Four removable clips carry each shelf of a wafer cabinet. They must lift out by hand for cleaning and stay put under load.
- Upright: 1.5 mm sheet with vertical slots 2.4 mm wide and 16 mm high, one every 50 mm. There is 40 mm of free space behind it.
- Shelf: its side flange, 1.5 mm thick, hangs 14.5 mm from the upright's face. A notch in the flange, 10 mm wide, sits on the clip 8 mm above the bottom edge of the slot.
- The shelf may slide no more than 3 mm toward the upright.
- A shelf holds 1,000 N, about 102 kg. That is 250 N a clip when spread evenly, and up to 500 N if heavy ingots all stand at one side.
- The clip must not swing sideways when the shelf is off.
- Dry nitrogen; wiped with isopropanol. No coating that can flake.
- 2,400 a year, with no press tools.

A flat blade can do everything here, so the clip is one laser-cut profile in 2 mm 304 with no bends, tumbled and passivated.

Thickness comes from the slot. A 2 mm blade has 0.4 mm of play in it and bears on 2 × 1.5 mm of upright: 500 / 3 = 167 MPa, against about 205 MPa yield. At 1.5 mm it would be 222 MPa, which is over yield.

The hook is 14 mm high, so it passes the 16 mm slot, then drops 6 mm behind the sheet. Load keeps it down, and lifting frees it. A finger in the next slot stops the blade from swinging sideways.

The shelf's weight also tips the clip outward. Its heel therefore runs 8 mm below the second slot and presses on solid sheet, about 55 mm under the hook. The hook then pulls with only 500 × 16 / 55 = 145 N.

The shelf sits on a flat that reaches 28 mm out. A shoulder 12 mm from the upright stops it after 2.5 mm at most; the 1.5 mm radius at the shoulder's foot leaves 1 mm of free side play, and beyond that the flange has to climb.

The model, in FreeCAD:

```python
"""Shelf clip."""

import FreeCAD as App
import Part
from FreeCAD import Vector

T_RACK = 1.5
DOOR_X = 315
POST_W = 106
SLOT_PITCH = 50
BAY_W = 2 * DOOR_X - POST_W
SHELF_W = 495
CLIP_T = 2
CLIP_TOP = 8

throat, shoulder = T_RACK + 0.5, (BAY_W - SHELF_W) / 2 - 2.5  # the shoulder keeps the shelf from sliding aside
outline = [(-8, CLIP_TOP), (-8, -6), (-throat, -6), (-throat, 0), (0, 0), (0, 8 - SLOT_PITCH), (-5, 8 - SLOT_PITCH),
           (-5, 1 - SLOT_PITCH), (0, 1 - SLOT_PITCH), (0, -58), (7, -58), (28, -4), (28, CLIP_TOP),
           (shoulder, CLIP_TOP), (shoulder, 2 * CLIP_TOP), (0, 2 * CLIP_TOP), (0, CLIP_TOP)]
points = [Vector(x, -CLIP_T / 2, z) for x, z in outline]
part = Part.Face(Part.makePolygon(points + points[:1])).extrude(Vector(0, CLIP_T, 0))
corners = [e for e in part.Edges if e.BoundBox.YLength > CLIP_T / 2 and abs(e.CenterOfMass.x) > 4]
part = part.makeFillet(1.5, corners)

result = part
Part.show(result)
```
